A spindle sander has a driving shaft that only turns, and above it a driven shaft that turns and also strokes. This part passes the torque from one to the other. Depths are from the driving shaft's top end.

- Driving shaft: steel, 23 mm outside, bored 19 mm to a depth of 23, then 15 mm to a depth of 61. A slot 17 wide and 4 deep crosses its end.
- Driven shaft: hardened steel spline, nominally 6 x 11 x 14, made 0.25 mm under size (13.75 over the teeth). At the top of its stroke it reaches 22 mm deep. The oil under it passes in and out through a hole drilled up its middle.
- It slides 38.1 mm, 75 times a minute, while both shafts turn at 1,720 rpm.
- It has two bearings of its own, so this part must not guide it.
- Torque: 4.16 N m rated, 10 N m at starting.
- A nut on the driven shaft comes down to 2.9 mm above the end.
- Submerged in gear oil.
- 1,500 a year.

The part has to drive a shaft that slides through it without steering it. I broach a full-size 6 x 11 x 14 spline, so the 0.25 mm taken off the shaft remains as play.

Bronze runs well on hardened steel under oil. At 22 mm long, the bush uses all the depth that the driven shaft still reaches at the top of the stroke. The flanks then carry 4,160 / 6.19 / (6 × 1.375 × 22) = 3.7 MPa.

The body is turned to 19.04 mm and pressed into the 19 mm bore. I don't trust that fit with the torque: a 4 mm head has two flats, 16.95 mm apart, which the slot drives. The head ends flush with the shaft, clear of the nut.

Under the head is a neck, 16.8 mm across and 2 mm long. It lets the cutter finish the flats without touching the pressed body. Its wall over the grooves is 1.4 mm, and starting torque stresses it to 10,000 / (2π × 7.7² × 1.4) = 19 MPa.

CAD program (OpenSCAD, mm):

```openscad
// Spline bush. From the underside of its head. It is pressed into the driving shaft, whose slot drives the head's two flats, and lies under the oil.

$fn = 96;
eps = 0.01;

SIDES = [1, -1];
SPLINES = 6;
SPLINE_ROOT = 11;
SPLINE_D = 14;
SPLINE_W = 3;
SPLINE_BUSH_D = 19;
SPLINE_BUSH_L = 22;
SPLINE_BUSH_TIGHT = 0.04;
DOG_D = 23;
DOG_FLATS = 17;
DOG_H = 4;
RELIEF_L = 2;

// Revolves (diameter, z) points about the z axis.
module turned(profile) {
    rotate_extrude()
        polygon([for (p = profile) [p[0] / 2, p[1]]]);
}

// The straight-sided spline that the driven shaft slides in.
module spline_hole() {
    circle(d = SPLINE_ROOT);
    intersection() {
        circle(d = SPLINE_D);
        for (i = [0 : SPLINES - 1])
            rotate(i * 360 / SPLINES)
                translate([SPLINE_D / 2, 0])
                    square([SPLINE_D / 2, SPLINE_W], center = true);
    }
}

BUSH_FLATS = DOG_FLATS - 0.05;
BUSH_NECK_D = DOG_FLATS - 0.2;

outside = SPLINE_BUSH_D + SPLINE_BUSH_TIGHT;
foot = DOG_H - SPLINE_BUSH_L;

difference() {
    turned([[0, foot], [outside - 1, foot], [outside, foot + 1], [outside, -RELIEF_L],
            [BUSH_NECK_D, -RELIEF_L], [BUSH_NECK_D, 0], [DOG_D, 0], [DOG_D, DOG_H], [0, DOG_H]]);

    translate([0, 0, foot - eps])
        linear_extrude(SPLINE_BUSH_L + 2 * eps)
            spline_hole();

    // lead-in chamfer at the head
    translate([0, 0, DOG_H - 1 - eps])
        cylinder(h = 1 + 2 * eps, r1 = SPLINE_ROOT / 2 - eps, r2 = SPLINE_ROOT / 2 + 1 + eps);

    // the head's two flats
    for (side = SIDES)
        translate([0, side * (BUSH_FLATS + DOG_D) / 2, DOG_H / 2])
            cube([2 * DOG_D, DOG_D, DOG_H + 2 * eps], center = true);
}
```
